- Closes the rear of a 125 A switchgear drawer and carries its plug-in connectors.
- Datum: the tray's inside left corner on its floor, at the rear edge. The tray is 517 wide inside, with sides 168.5 high.
- Side holes of 4.5 lie 11 ahead of the rear edge, 38.5 and 138.5 up. On the right, an M8 bolt for the earth contact passes 18 ahead, 88.5 up.
- Two three-pole connectors sit at x = 98.5 and 378.5, 60.5 up. Their live copper is 30 high, at 60 centres, and needs 12 to earthed steel above and below.
- Each connector's screws lie 30 right and up, and 30 left and down, from its middle. An inner cover's screw lies 30 left and 42 up from the first.
- A floating control plug, 64 x 14, sits at x = 378.5, 122.5 up.
- A steel cam 36 wide is fixed on the rear at x = 222.5, 60.5 up.
- Plugging in pushes with up to 350 N. 4,000 a year.

The wall is a shallow pan of 1.5 galvanised sheet, laser-cut and bent. Side flanges 28 deep take the tray's screws and the earth bolt, and flanges of 20 along top and bottom stiffen it against the push.

Each connector gets one window, 154 x 48, for all three poles. Separate holes would ring single phases with steel, which would then heat up. Round each pole the window grows to 54 high, which gives (54 - 30)/2 = 12 to the copper. It stays at 48 between the poles, so there is still metal for the connector's screws, 30 from its middle.

Screw holes are 3.3 pilots for 4.2 tapping screws, so these screws need no nuts. The control plug's window is 65 x 15, which lets it float by 1. The sheet between the two windows stays plain, for the cam to be spot-welded on.

The part in CadQuery (millimetres):

```python
"""Small rear wall.

x runs to the right, y to the rear and z up. The datum, the tray's inside left corner on its floor at the rear edge, is at (41.5, 405, 11.5).
"""

import cadquery as cq

SHEET = 1.5
SMALL_PILOT = 3.3
M8_CLEAR = 9
DRAWER_MODULE = 200
TRAY_LEFT = 40
TRAY_RIGHT = 560
TRAY_REAR = 405
TRAY_Z, TRAY_HEADROOM = 10, 20
FLOOR_Z = TRAY_Z + SHEET
SIDE_SCREW_Y = 394
SIDE_ROW = 50
REAR_FLANGE = 20
REAR_SIDE_FLANGE = 28
PINION_Z = 26
POLE = 60
IN_X, OUT_X = 140, 420  # middle poles
POLES = (-POLE, 0, POLE)
JAW_BOLT_Z = -18
EARTH_JAW_Z = 100
PLUG_SCREWS = ((-30, 30), (30, -30))
SHROUD_SCREW = (-30, 42)
POWER_WINDOW = (154, 48)
POLE_RELIEF = (34, 54)  # the drawer's rear wall stands back round each jaw and its link, for creepage to IEC 61439-1
CONTROL_RISE = 62
CONTROL_PLUG = (64, 14)
CONTROL_FLOAT = 1
WINDOW_RADIUS = 2

HIGH = DRAWER_MODULE
SHAFT_Z = 98
LINK = (16, 3)  # copper: wide, thick
PLUG_Z = SHAFT_Z - PINION_Z
TOP = HIGH - TRAY_HEADROOM
SIDES = (-1, 1)

left, right, front = TRAY_LEFT + SHEET, TRAY_RIGHT - SHEET, TRAY_REAR - REAR_FLANGE
lap = TRAY_REAR - REAR_SIDE_FLANGE
inside = TRAY_REAR - SHEET

# rear sheet with its side flanges
sides = (
    cq.Workplane("XY", origin=(0, 0, FLOOR_Z + 2 * SHEET))
    .polyline([
        (right, lap), (right, TRAY_REAR), (left, TRAY_REAR), (left, lap),
        (left + SHEET, lap), (left + SHEET, inside), (right - SHEET, inside), (right - SHEET, lap),
    ])
    .close()
    .extrude(TOP - FLOOR_Z - 4 * SHEET)
    .edges("|Z").edges(">>Y[-2]").fillet(SHEET)
    .edges("|Z").edges(">Y").fillet(2 * SHEET)
)

# rear sheet with its bottom and top flanges
flanges = (
    cq.Workplane("YZ", origin=(left + 2 * SHEET, 0, 0))
    .polyline([
        (front, FLOOR_Z), (TRAY_REAR, FLOOR_Z), (TRAY_REAR, TOP), (front, TOP),
        (front, TOP - SHEET), (inside, TOP - SHEET), (inside, FLOOR_Z + SHEET), (front, FLOOR_Z + SHEET),
    ])
    .close()
    .extrude(right - left - 4 * SHEET)
    .edges("|X").edges(">>Y[-2]").fillet(SHEET)
    .edges("|X").edges(">Y").fillet(2 * SHEET)
)

# holes in the side flanges
wall_screws = (
    cq.Workplane("YZ", origin=(left, 0, 0))
    .pushPoints([(SIDE_SCREW_Y, SIDE_ROW), (SIDE_SCREW_Y, HIGH - SIDE_ROW)])
    .circle(SMALL_PILOT / 2)
    .extrude(right - left)
)
earth_bolt = (
    cq.Workplane("YZ", origin=(right - SHEET, 0, 0))
    .center(TRAY_REAR + JAW_BOLT_Z, EARTH_JAW_Z)
    .circle(M8_CLEAR / 2)
    .extrude(SHEET)
)

# openings in the rear sheet
rear = cq.Workplane("XZ", origin=(0, TRAY_REAR, 0))
power = (
    rear.pushPoints([(IN_X, PLUG_Z), (OUT_X, PLUG_Z)])
    .rect(*POWER_WINDOW)
    .extrude(SHEET)
    .edges("|Y").fillet(WINDOW_RADIUS)
)
joints = [(middle + x + outward * LINK[1] / 2, PLUG_Z) for middle, outward in zip((IN_X, OUT_X), SIDES) for x in POLES]
reliefs = (
    rear.pushPoints(joints)
    .rect(*POLE_RELIEF)
    .extrude(SHEET)
    .edges("|Y").fillet(WINDOW_RADIUS)
)
control = (
    rear.pushPoints([(OUT_X, PLUG_Z + CONTROL_RISE)])
    .rect(CONTROL_PLUG[0] + CONTROL_FLOAT, CONTROL_PLUG[1] + CONTROL_FLOAT)
    .extrude(SHEET)
)
pilots = [(middle - x, PLUG_Z + z) for middle in (IN_X, OUT_X) for x, z in PLUG_SCREWS]
pilots.append((IN_X + SHROUD_SCREW[0], PLUG_Z + SHROUD_SCREW[1]))
plug_screws = rear.pushPoints(pilots).circle(SMALL_PILOT / 2).extrude(SHEET)

result = (
    sides.union(flanges)
    .cut(wall_screws)
    .cut(earth_bolt)
    .cut(power)
    .cut(reliefs)
    .cut(control)
    .cut(plug_screws)
)
```
